Fourteen magnets spin round a motor's stator, and this ring holds them and closes their magnetic circuit. Datum: the motor's mounting face, z along the axis, mm.

- Above: an aluminium cap with a 46.27 js7 spigot from z = 24.3 up to a shoulder at z = 26. The ring hangs from it.
- Inside: magnets bonded in, outside diameter 46.14, each 20° wide, from z = 10 to 24. They put about 1.2 T into the air gap at radius 21.3.
- Balancing putty must find room on the ring, clear of the magnets.
- Below: motor wires, up to z = 4.

Peak torque is 1.07 N m. At 13,000 rpm each magnet pulls outward with 60 N. The joint with the cap must hold at -20 °C. Outdoor use, so rust counts. Quantity: 1,200 a year.

The ring has to conduct magnetic flux, so it is steel: S235, turned from tube and painted. Bore and outside are cut in one chucking, which keeps the wall even and the balance close.

The wall is 2.15 mm and the length 19 mm. Half a magnet's flux passes through each section: 1.2 T x 3.7 x 14 mm over 2.15 x 19 mm gives about 1.5 T on average, below the steel's knee.

The bore is 46.2 JS7, so the cap's spigot is 0.045 to 0.095 mm tight. Aluminium shrinks more than steel, and at -20 °C about 0.02 mm of that is lost. The fit stays tight. A 0.3 mm chamfer starts the press.

The ring runs down to z = 7. The 3 mm below the magnets takes the putty, and 3 mm stays free above the wires.

The model, in CadQuery:

```python
"""Flux ring."""

import cadquery as cq

STATOR_D = 42
AIR_GAP = 0.3
MAGNET_T = 1.8
BELL_D, SKIRT_Z, SKIRT_TOP = 50.5, 7, 26
MAGNET_BORE = STATOR_D + 2 * AIR_GAP
SKIRT_BORE = MAGNET_BORE + 2 * MAGNET_T
CHAMFER = 0.3


def turned(points):
    """A round piece from its section (radius, z)."""
    return cq.Workplane("XZ").polyline(points).close().revolve(360, (0, 0), (0, 1))


c = CHAMFER
ring = turned([(SKIRT_BORE / 2, SKIRT_Z), (BELL_D / 2 - c, SKIRT_Z), (BELL_D / 2, SKIRT_Z + c), (BELL_D / 2, SKIRT_TOP),
               (SKIRT_BORE / 2 + c, SKIRT_TOP), (SKIRT_BORE / 2, SKIRT_TOP - c)])

result = ring
```
